At one end of a robot's tote shelf, posts, shelf frame and screen mast all meet. One part has to join them. The datum is the mast's centre; x points outward from the robot's middle and y across.

Below it:
- two posts, 28 mm tube with a 24 mm bore, at (0, ±82), welded on.

Above it:
- two 25 mm square spines at y ±82, which run inward from x -24, welded on;
- an aluminium mast, 40 (x) x 200 (y) mm, with M6 threads in its end at (±12, ±50), fitted after the frame is coated.

The screen's cable comes down out of the mast into the post at y +82, with its 18 mm plug fitted. Someone leaning on the screen pushes with 100 N, up to 355 mm above this joint; the shelf adds 500 N downward. 200 a year.

Everything here meets on one level, so a flat plate can join it all: posts welded below, spines welded above, mast screwed on from underneath. It is 8 mm mild steel S235, laser-cut, 111 x 206 mm with R8 corners.

It reaches 24 mm outward, past the mast's 20 mm, and 87 mm inward. That gives each spine 63 mm of plate to be welded to, enough to pass on the mast's tipping moment.

A 100 N push at 355 mm makes 36 N m. The weakest line runs through the two cable holes, where 162 mm of width remains, and sees about 21 MPa.

The cable holes are 22 mm. They pass the 18 mm plug and lie inside the posts' 24 mm bore, so each post still has a full ring to stand against. Only one takes the cable; with one over each post, the plate is the same whichever face is up. Four 6.6 mm holes for the mast's M6 screws are drilled after welding, when the plate has stopped moving.

The part in FreeCAD (millimetres):

```python
"""Mast plate. Joins the posts, the spines and the mast; its origin lies under the mast."""

import FreeCAD as App
import Part
from FreeCAD import Vector

SIDES = (-1, 1)
CLEAR = {3: 3.4, 4: 4.5, 5: 5.5, 6: 6.6, 8: 9, 10: 11}  # clearance holes, ISO 273
PAD = 8
TOP_PLUG_HOLE = 22
POST_X = 432
POST_Y = 82
HEAD_W, MAST_PLATE_X = 206, (345, 456)
MAST_PORTS = (24, 100)


def grid(pitch_x, pitch_y, x=0, y=0):
    """The four corners of a hole pattern."""
    return [(x + s * pitch_x / 2, y + t * pitch_y / 2) for s in SIDES for t in SIDES]


def holes(points, d):
    """Round holes through the plate."""
    return [Part.makeCylinder(d / 2, PAD + 2, Vector(x, y, -1)) for x, y in points]


x0, x1 = (x - POST_X for x in MAST_PLATE_X)
plate = Part.makeBox(x1 - x0, HEAD_W, PAD, Vector(x0, -HEAD_W / 2, 0))
corners = [e for e in plate.Edges if e.BoundBox.ZLength > PAD / 2]
plate = plate.makeFillet(8, corners)
plate = plate.cut(
    holes(grid(*MAST_PORTS), CLEAR[6])
    + holes([(0, s * POST_Y) for s in SIDES], TOP_PLUG_HOLE)
)

result = plate
Part.show(result)
```
